- Holds a round lidar at its working height above the steel top plate of a patrol robot's frame.
- Datum: the lidar's axis where it meets the top plate; x forward, y to the left.
- Lidar: 103 mm across, 0.83 kg, base at 116 mm. Two M6 holes in its base at y = ±32; its cable leaves downward on the axis.
- Top plate: M5 nuts at x = ±30, y = ±83, and a 50 × 70 mm cable opening on the axis.
- A round column flange, 166 mm across, is centred 139 mm behind the axis.
- Load: 5 g over sills, 41 N in any direction. The scan must not wander.
- Under a cover, but damp. 200 a year.

Lifting a small load 116 mm off a plate with screws reached from above and below suits a bent hat. I cut it from 3.04 mm 5052 sheet, which bends without cracking at an inside radius of one thickness, and bend the feet first.

The legs stand 130 mm apart, middle to middle. That leaves 127 mm between them, open at front and back, for a driver on the lidar's screws. The feet turn outward, so their four screws are reached from above.

At 90 mm wide the stand keeps 11 mm from the column's flange. Two legs of that width, about 110 mm high, give at best 260 N/mm sideways, if top and feet don't bend, so 41 N moves the lidar by 0.2 mm or a little more. A 24 mm hole in the top passes the cable straight down to the opening in the plate.

The part in build123d (millimetres):

```python
"""Lidar stand."""

from build123d import *

LIDAR_Z = 686
TOP_Z = 570
STAND_T, STAND_W, STAND_SPAN, STAND_FOOT, STAND_SCREWS = 3.04, 90, 130, 30, (60, 166)
LIDAR_PITCH = 64
CLEAR = {3: 3.4, 4: 4.5, 5: 5.5, 6: 6.6, 8: 9, 10: 11}
FAR = 2000


def grid(pitch, centre=(0, 0)):
    """The corners of a hole pattern; a pitch of 0 leaves one row."""
    return sorted({(centre[0] + i * pitch[0] / 2, centre[1] + j * pitch[1] / 2) for i in (-1, 1) for j in (-1, 1)})


def folded(line, thickness):
    """The section of a bent sheet along its middle line, with an inside radius of one thickness."""
    with BuildSketch() as section:
        with BuildLine():
            FilletPolyline(*line, radius=1.5 * thickness)
        trace(line_width=thickness)
    return section.sketch


high = LIDAR_Z - TOP_Z - STAND_T / 2
half = [(STAND_SPAN / 2 + STAND_FOOT, STAND_T / 2), (STAND_SPAN / 2, STAND_T / 2), (STAND_SPAN / 2, high)]
with BuildPart() as stand:
    with BuildSketch(Plane.YZ):
        add(folded(half + [(-y, z) for y, z in reversed(half)], STAND_T))
    extrude(amount=STAND_W / 2, both=True)
    for places, diameter in ((grid(STAND_SCREWS), CLEAR[5]), (grid((0, LIDAR_PITCH)), CLEAR[6]), ([(0, 0)], 24)):
        with Locations(*places):
            Cylinder(diameter / 2, FAR, mode=Mode.SUBTRACT)

result = stand.part
```
